A cat toy wears a cat's face on its front wall, and this panel is that face; it also frames the push button and charging port and carries the circuit board. Measured from the button's centre on the outer surface of the 2 mm ABS wall (y up the wall, z outward), the button is a rounded triangle 13 × 11.4 mm whose wider flange must be stopped at z 2, the USB-C socket of 8.94 × 3.26 mm has its mouth at (0, -13, 1.5) and takes a plug body of 12.35 × 6.5 mm, and the board's front lies at z -6 with 2.2 mm screws at (±18, -4). The flat wall leaves 120 mm of width, from 30 mm below the centre to 33.5 mm above, the panel may stand out 6 mm, cats will claw at its edges, and 50,000 are needed a year.

The panel is moulded in ABS, like the wall, and drawn as a cat's head 69 × 55 mm, so the button becomes the nose and the port the mouth.

It stands 4 mm proud with 8° sides and a 1.5 mm edge radius, which give claws little to hook. Behind a 2 mm front it is hollow, and the pocket's floor at z 2 is the stop for the button's flange. The nose hole leaves 0.15 mm all round.

The port's recess is 14 × 7.6 mm at its mouth, so a plug body with corners rounded to about 2 mm enters and reaches the socket, whose mouth is flush with the recess floor.

Two 4.6 mm bosses reach back through the wall to the board. Port, button and board thus take their positions from one piece. Four 2.4 mm pegs pass through the wall and are melted over into 4.4 mm heads, with no screws in sight. Eyes and whiskers are raised 0.5 mm and need no printing.

The model, in CadQuery:

```python
"""Face panel."""

import math
import cadquery as cq


def tan(degrees):
    return math.tan(math.radians(degrees))


WALL = 2
DRAFT = 0.6  # posts, bosses and tall ribs
RUN = 0.2  # play of a moulded running fit, on the diameter
LEAD_IN = 0.3
ROOT_R = 0.6  # inside corners
SMALL_SCREW = dict(d=2.2, length=6.5, pilot=1.7, clear=2.5, head=4.2, high=1.8)
BOSS_D = 4.6
FACE_PROUD = 4
FACE_DRAFT = 8
FACE_EDGE_R = 1.5
CHIN, JAW, CHEEK, TEMPLE = (0, -21.5), (20, -17.5), (34.3, 4), (32.6, 12.5)
EAR_ROOT, EAR_TIP, EAR_NOTCH, BROW = (31.6, 14.5), (26.6, 36), (16.5, 24.5), (0, 31.5)
EAR_R = 2.6
EYE_AT, EYE_SIZE, EYE_TILT = (17, 11), (12.4, 7), 28
WHISKERS = [((13, -2.2), (23, -2.2)), ((13, -4.7), (22, -6.3)), ((12.5, -7.3), (22.5, -10.7))]
WHISKER_W = 0.9
RELIEF, RELIEF_R = 0.5, 0.4
NOSE_CORNERS = [(-1.7, 0.6), (0, -1.2), (1.7, 0.6)]
NOSE_R = 4.8
PORT_Y = -13
PORT_RECESS = (14, 7.6)  # takes the 12.35 x 6.5 body of a USB Type-C plug
PORT_FLOOR = 1.5
USB_SHELL = (8.94, 3.26)  # USB Type-C receptacle, upright
USB_H = 7.5
PEGS = [(-23, -8), (23, -8), (-20, 16), (20, 16)]  # heat-staked inside the wall
PEG_D = 2.4
PEG_HEAD = (4.4, 1)
BOARD_TOP = PORT_FLOOR - USB_H
BOARD_SCREWS = [(-18, -4), (18, -4)]


def turned(*profile):
    """A solid of revolution about z, from points (radius, z)."""
    return cq.Workplane("XZ").polyline(profile).close().revolve(360, (0, 0, 0), (0, 1, 0))


def boss(d, root, tip, draft=DRAFT, lead=0):
    """A round boss or core pin, d across at its tip and wider by the draft toward its root."""
    wide, back = d / 2 + abs(tip - root) * tan(draft), math.copysign(lead, root - tip)
    end = [(d / 2, tip + back), (d / 2 - lead, tip)] if lead else [(d / 2, tip)]
    return turned((0, root), (wide, root), *end, (0, tip))


def pilot(screw, mouth, end):
    """A drafted, blind pilot hole for a thread-forming screw, with a lead-in."""
    r, back = screw["pilot"] / 2 + screw["d"] * tan(DRAFT), math.copysign(LEAD_IN, end - mouth)
    return turned((0, mouth), (r + LEAD_IN, mouth), (r, mouth + back), (r - abs(end - mouth) * tan(DRAFT), end), (0, end))


def stadium(size, height, grow=0):
    return (
        cq.Workplane("XY", origin=(0, PORT_Y, 0))
        .slot2D(size[0] + 2 * grow, size[1] + 2 * grow)
        .extrude(height)
    )


def face_outline():
    jaw, cheek, temple, ear_root, ear_tip, ear_notch = [
        cq.Vector(x, y, 0) for x, y in (JAW, CHEEK, TEMPLE, EAR_ROOT, EAR_TIP, EAR_NOTCH)
    ]
    chin_arc = cq.Edge.makeThreePointArc(cq.Vector(-jaw.x, jaw.y, 0), cq.Vector(*CHIN, 0), jaw)
    cheek_arc = cq.Edge.makeTangentArc(jaw, chin_arc.tangentAt(1), cheek)
    side = [
        cheek_arc,
        cq.Edge.makeTangentArc(cheek, cheek_arc.tangentAt(1), temple),
        cq.Edge.makeLine(temple, ear_root),
        cq.Edge.makeLine(ear_root, ear_tip),
        cq.Edge.makeLine(ear_tip, ear_notch),
    ]
    brow_arc = cq.Edge.makeThreePointArc(
        ear_notch, cq.Vector(*BROW, 0), cq.Vector(-ear_notch.x, ear_notch.y, 0)
    )
    other_side = [edge.mirror("YZ") for edge in reversed(side)]
    outline = cq.Wire.assembleEdges([chin_arc, *side, brow_arc, *other_side])
    for spot, r in [(EAR_TIP, EAR_R), (TEMPLE, 3 * EAR_R), (EAR_ROOT, EAR_R), (EAR_NOTCH, EAR_R / 4)]:
        corners = [v for v in outline.Vertices() if math.dist((abs(v.X), v.Y), spot) < 0.01]
        outline = outline.fillet2D(r, corners)
    return outline


back = FACE_PROUD - WALL
outline = face_outline()
panel = (
    cq.Workplane(obj=outline)
    .toPending()
    .extrude(FACE_PROUD, taper=FACE_DRAFT)
    .faces(">Z")
    .edges()
    .fillet(FACE_EDGE_R)
)
pocket = cq.Workplane(obj=outline.offset2D(-WALL)[0]).toPending().extrude(back)
panel = panel.cut(pocket)

# Eyes and whiskers in relief
length, height = EYE_SIZE
relief = (
    cq.Workplane("XY", origin=(*EYE_AT, FACE_PROUD))
    .transformed(rotate=(0, 0, EYE_TILT))
    .moveTo(-length / 2, 0)
    .threePointArc((0, height / 2), (length / 2, 0))
    .threePointArc((0, -height / 2), (-length / 2, 0))
    .close()
    .extrude(RELIEF)
    .edges("|Z")
    .fillet(1)
)
for (x0, y0), (x1, y1) in WHISKERS:
    whisker = (
        cq.Workplane("XY", origin=((x0 + x1) / 2, (y0 + y1) / 2, FACE_PROUD))
        .slot2D(
            math.dist((x0, y0), (x1, y1)) + WHISKER_W,
            WHISKER_W,
            math.degrees(math.atan2(y1 - y0, x1 - x0)),
        )
        .extrude(RELIEF)
    )
    relief = relief.union(whisker)
panel = panel.union(relief).union(relief.mirror("YZ"))
panel = panel.faces(">Z").edges().fillet(RELIEF_R)

# Nose hole, and the mouth with the port in its floor
nose = (
    cq.Workplane("XY")
    .polyline(NOSE_CORNERS)
    .close()
    .offset2D(NOSE_R + RUN / 2 + 0.05)
    .extrude(FACE_PROUD)
)
port_recess = (
    cq.Workplane(cq.Plane(origin=(0, PORT_Y, FACE_PROUD), xDir=(1, 0, 0), normal=(0, 0, -1)))
    .slot2D(*PORT_RECESS)
    .extrude(FACE_PROUD - PORT_FLOOR, taper=3)
)
panel = (
    panel.cut(nose)
    .union(stadium(PORT_RECESS, back, 1))
    .cut(port_recess)
    .cut(stadium(USB_SHELL, PORT_FLOOR, RUN))
)

# Bosses for the board, and pegs whose ends are melted over inside the wall
for x, y in BOARD_SCREWS:
    panel = panel.union(boss(BOSS_D, back, BOARD_TOP, lead=LEAD_IN).translate((x, y, 0)))
    panel = panel.cut(pilot(SMALL_SCREW, BOARD_TOP, back).translate((x, y, 0)))


def is_root(edge):
    """Whether the edge is where a board boss meets the wall."""
    return (
        edge.geomType() == "CIRCLE"
        and BOSS_D / 2 < edge.radius() < BOSS_D
        and any((edge.Center() - cq.Vector(x, y, back)).Length < 0.01 for x, y in BOARD_SCREWS)
    )


panel = panel.edges().filter(is_root).fillet(ROOT_R)

head_d, head_h = PEG_HEAD
for x, y in PEGS:
    panel = panel.union(boss(PEG_D, back, -WALL).translate((x, y, 0)))
    panel = panel.union(boss(head_d - 0.8, -WALL, -WALL - head_h, draft=22).translate((x, y, 0)))

result = panel
```
